- Fixed inboard half of a spraying drone's folding arm.
- Datum: the tube's inboard end, on a shoulder in the hub clamp. The clamp has a 35.05 mm bore and grips as far as 57 mm.
- The hinge's sleeve, also 35.05 mm in bore, grips from 265 mm to its shoulder at 305 mm.
- A vertical M4 bolt crosses the hinge sleeve at 291 mm.
- A locating screw with a 4 mm tip enters from above at 27 mm, to set the arm's angle.
- The rotor lifts 127 N at 720 mm, upward.
- Three leads and an 8 mm sleeve round the cross bolt must fit inside.
- Outdoors, with spray and dust. Yearly need: 1,800.

Bending where the tube leaves the hub clamp governs: 127 N x 663 mm = 84 N m. A 34.925 mm tube slides into both bores. With a 1.7 mm wall its section modulus is 1,406 mm³, so the stress is 60 MPa. That suits 6061-T6, which yields at 276 MPa, and leaves room for a load that repeats on every flight.

The cross-bolt hole pierces the most strained fibres. There the net section sees 47 MPa, and the hole's edge about three times as much, which still holds.

Stock tube is sawn to 305 mm, shoulder to shoulder, and drilled in a jig. The bolt hole is 4.5 mm through both walls. The locating hole is 4.1 mm through the top wall only, a close fit on the screw's tip. The 31.5 mm bore leaves the leads room beside the bolt's sleeve. It is anodised all over, as it has no threads.

CAD program (CadQuery, mm):

```python
"""Inner tube."""

import cadquery as cq

CLEAR = {3: 3.4, 4: 4.5, 5: 5.5}  # clearance holes by screw size
JOINT_R = 424
INNER_D = 34.925
INNER_WALL = 1.7
TUBE_START, CLOCK_HOLE = 95, 4.1  # the tubes stop on shoulders, and a screw's tip in the wall of each sets the rotor's axis upright
INNER_SEAT = -24
CROSS_X = 38
CLAMP_R = (97, 147)
INNER_L = JOINT_R + INNER_SEAT - TUBE_START

result = (
    cq.Workplane("YZ")
    .circle(INNER_D / 2)
    .circle(INNER_D / 2 - INNER_WALL)
    .extrude(INNER_L)
    .copyWorkplane(cq.Workplane("XY", origin=(0, 0, INNER_D / 2)))
    .pushPoints([(JOINT_R - CROSS_X - TUBE_START, 0)])
    .hole(CLEAR[4])
    .pushPoints([(sum(CLAMP_R) / 2 - TUBE_START, 0)])
    .hole(CLOCK_HOLE, INNER_D / 2)
)
```
